This plate is the floor of a quadcopter's body. Arms stand on it; landing gear and battery tray hang below. The datum is its centre, x across, y lengthwise, all positions mirrored in both axes.

- Arms: 10 mm thick, each on a line from (0, 36) at 30° to x. Along that line, a 6 × 10 mm tab is centred at 39.5, and M3 screws from below at 31.5 and 47.5.
- M3 spacers beside each arm, as distance along/offset away from the x axis: 47.5/±7.5, 30.5/7.5, 33/−7.5.
- M3 posts: above on a 30.5 mm square, below at (26.5, 40.5).
- Leg flanges underneath at (36, 0): M2.5 screws on 21 (x) × 27 mm, removable with the body closed. The legs' 13 mm bores take wires.
- Landing: 22 N upward, 73 mm outboard of each flange centre.
- Thrust: 10 N upward, 205 mm along each arm's line, shared with a plate above.
- Wires and ties pass through. Bare boards lie close above.
- 1,000 a year.

Landing and thrust set the thickness. Each leg puts 22 × 73 = 1,600 N·mm into the plate. Across the middle, about 90 mm of width is left between the openings, so at 3 mm thick the mean stress is 1,600 / 135 mm³ = 12 MPa. It is higher near the flanges, so I keep a wide margin to the 50 MPa I allow. Thrust brings a similar moment at each arm, but the plate above shares it. Phenolic laminate is cheap and insulates the boards. It is routed from sheet.

The arm slots are 0.15 mm larger than the tabs, with relieved corners so that the tabs enter fully. Holes for M3 are 3.2 mm.

The flange holes are 4.2 mm, for M2.5 nuts pressed in from above. The gear can then be unscrewed from below without holding a nut inside the body.

A 12 mm centre hole and two rosettes of openings pass wires, and slanted slots take ties. The underside has a 1 mm bevel round its rim.

The part in FreeCAD (millimetres):

```python
"""Lower plate."""

import FreeCAD as App
import Part
from FreeCAD import Vector
from math import cos, radians, sin, sqrt, tan

LOWER_SHEET, LOWER_BEVEL = 3, 1
ARM_SHEET = 5  # set to each batch as measured: the tab slots and the root standoffs follow it
M3_CLEAR = 3.2
INSIDE_R = 1.1  # the least inside corner of a routed plate, and the reliefs at tabs and their slots
PRESS_NUT_SHANK = 4.2
STANDOFF_D = 5
TRAY_GRID = (53, 81)
CONTROLLER_GRID = 30.5  # the standard M3 flight controller pattern
ARM_ANGLE, ARM_OFFSET = 30, 36
TAB_PLAY = 0.15
LOWER_TAB = 6
ROOT_TAB_U = 39.5
FLANK_V = ARM_SHEET + STANDOFF_D / 2  # the root standoffs lie against the arm's faces and hold it sideways
ROOT_SCREWS = [(47.5, FLANK_V), (47.5, -FLANK_V), (30.5, FLANK_V), (33, -FLANK_V)]  # u, v
ROOT_TIES_U = (31.5, 47.5)
HULL = [(0, -75.5, 5), (14, -84.5, 18), (31, -82, 10), (32, -70.5, INSIDE_R), (40, -71.5, 6), (51, -53, 12),
        (51, -17, 2), (53, -15, 2), (53, 15, 2), (51, 17, 2), (51, 29.5, 2), (46, 39, 12), (52, 49, 6), (48, 57, 20),
        (38.5, 73, 6), (23, 64, 2), (13, 70.5, 30)]
SLOT_W = 3
LOBE_HOLES, LOBE_HOLE_D = [(22, -77), (16, -76.5), (11.5, -73), (19, -69), (15, -61.5), (10.5, -64.5), (10, -56)], 3
ROSETTE_Y = -46.5  # a bore and four sectors
GILLS = [((20, 24.5), (32, 19)), ((22, 30), (34, 24.5)), ((25, 35.5), (37, 30))]
LOWER_BORE = 12  # wire way
CONTROLLER_BORE, SECTOR_R, SECTOR_ANGLE = 8, (8, 15), 27
LEG_X = 36
LEG_D = 15
TUBE_WALL = 1
FLANGE_SCREWS = (21, 27)
QUADRANTS = [(1, 1), (-1, 1), (-1, -1), (1, -1)]
Z = Vector(0, 0, 1)
ARM_FRAMES = [App.Placement(Vector(0, j * ARM_OFFSET, 0), App.Rotation(Z, j * (90 - i * (90 - ARM_ANGLE))))
              for i, j in QUADRANTS]


def four(x, y):
    """A point and its mirror images in both axes."""
    return [(i * x, j * y) for i, j in QUADRANTS]


def along_arm(u, v):
    """x and y of a point on the rear right arm."""
    a = radians(ARM_ANGLE)
    return u * cos(a) - v * sin(a), ARM_OFFSET + u * sin(a) + v * cos(a)


ROOT_POINTS = [p for uv in ROOT_SCREWS for p in four(*along_arm(*uv))]
TIE_POINTS = [p for u in ROOT_TIES_U for p in four(*along_arm(u, 0))]
TRAY_POINTS = four(TRAY_GRID[0] / 2, TRAY_GRID[1] / 2)
CONTROLLER_POINTS = four(CONTROLLER_GRID / 2, CONTROLLER_GRID / 2)
FLANGE_POINTS = four(FLANGE_SCREWS[0] / 2, FLANGE_SCREWS[1] / 2)


def joined(arcs):
    """A face bounded by arcs, each (start, middle, end), and the lines between them."""
    edges = []
    for arc, following in zip(arcs, arcs[1:] + arcs[:1]):
        edges.append(Part.Arc(*arc).toShape())
        edges.append(Part.makeLine(arc[2], following[0]))
    return Part.Face(Part.Wire(edges))


def through(face):
    """A cutter of the face's shape, longer than the sheet is thick."""
    return face.translated(Vector(0, 0, -1)).extrude(Vector(0, 0, LOWER_SHEET + 2))


def holes(points, diameter):
    return [Part.makeCylinder(diameter / 2, LOWER_SHEET + 2, Vector(x, y, -1)) for x, y in points]


def rounded(corners):
    """A polygon through (x, y, radius) corners."""
    points = [Vector(x, y, 0) for x, y, r in corners]
    arcs = []
    for i, corner in enumerate(points):
        r = corners[i][2]
        before = (points[i - 1] - corner).normalize()
        after = (points[(i + 1) % len(points)] - corner).normalize()
        inward = (before + after).normalize()
        half = before.getAngle(after) / 2
        setback = r / tan(half)
        arcs.append((corner + before * setback, corner + inward * (r / sin(half) - r), corner + after * setback))
    return joined(arcs)


def hull():
    return rounded(HULL + [(-x, y, r) for x, y, r in reversed(HULL) if x])


def tab_slot(tab):
    """The slot for an arm's tab, with its corners relieved for the cutter."""
    length, width = tab + TAB_PLAY, 2 * ARM_SHEET + TAB_PLAY
    inset = 1.3 * INSIDE_R / 2
    reach = sqrt(INSIDE_R ** 2 - inset ** 2)
    diagonal = INSIDE_R / sqrt(2)
    arcs = []
    for i, j in QUADRANTS:
        x, y = i * (length / 2 - inset), j * (width / 2 - inset)
        arc = [Vector(i * length / 2, y - j * reach, 0),
               Vector(x + i * diagonal, y + j * diagonal, 0),
               Vector(x - i * reach, j * width / 2, 0)]
        arcs.append(arc if i * j > 0 else arc[::-1])
    return joined(arcs)


def rosette():
    """A bore with four sectors round it."""
    inner, outer = [[Vector(r * cos(radians(a)), r * sin(radians(a)), 0) for a in (-SECTOR_ANGLE, 0, SECTOR_ANGLE)]
                    for r in SECTOR_R]
    window = through(joined([outer, inner[::-1]]))
    upright = [e for e in window.Edges if abs(e.CenterOfMass.z - LOWER_SHEET / 2) < 1e-4]
    window = window.makeFillet(INSIDE_R, upright)
    return holes([(0, 0)], CONTROLLER_BORE) + [window.rotated(Vector(0, 0, 0), Z, 90 * k) for k in range(4)]


def gill(start, end):
    """A slot between two end centres."""
    a, b = Vector(*start, 0), Vector(*end, 0)
    tip = (b - a).normalize() * (SLOT_W / 2)
    side = Vector(-tip.y, tip.x, 0)
    return joined([(b - side, b + tip, b + side), (a + side, a - tip, a - side)])


plate = hull().extrude(Vector(0, 0, LOWER_SHEET))
plate = plate.makeChamfer(LOWER_BEVEL, [e for e in plate.Edges if abs(e.CenterOfMass.z) < 1e-4])

slot = through(tab_slot(LOWER_TAB)).translated(Vector(ROOT_TAB_U, 0, 0))
cutters = [slot.transformed(frame.toMatrix()) for frame in ARM_FRAMES]
cutters += holes(ROOT_POINTS + TRAY_POINTS + CONTROLLER_POINTS + TIE_POINTS, M3_CLEAR)
cutters += holes([(0, 0)], LOWER_BORE)
for leg_x in (LEG_X, -LEG_X):
    cutters += holes([(leg_x, 0)], LEG_D - 2 * TUBE_WALL)
    cutters += holes([(leg_x + x, y) for x, y in FLANGE_POINTS], PRESS_NUT_SHANK)
cutters += holes([(i * x, y) for x, y in LOBE_HOLES for i in (1, -1)], LOBE_HOLE_D)
openings = rosette()
for y in (ROSETTE_Y, -ROSETTE_Y):
    cutters += [opening.translated(Vector(0, y, 0)) for opening in openings]
for start, end in GILLS:
    cutters += [through(gill(a, b)) for a, b in zip(four(*start), four(*end))]

result = plate.cut(cutters)
Part.show(result)
```
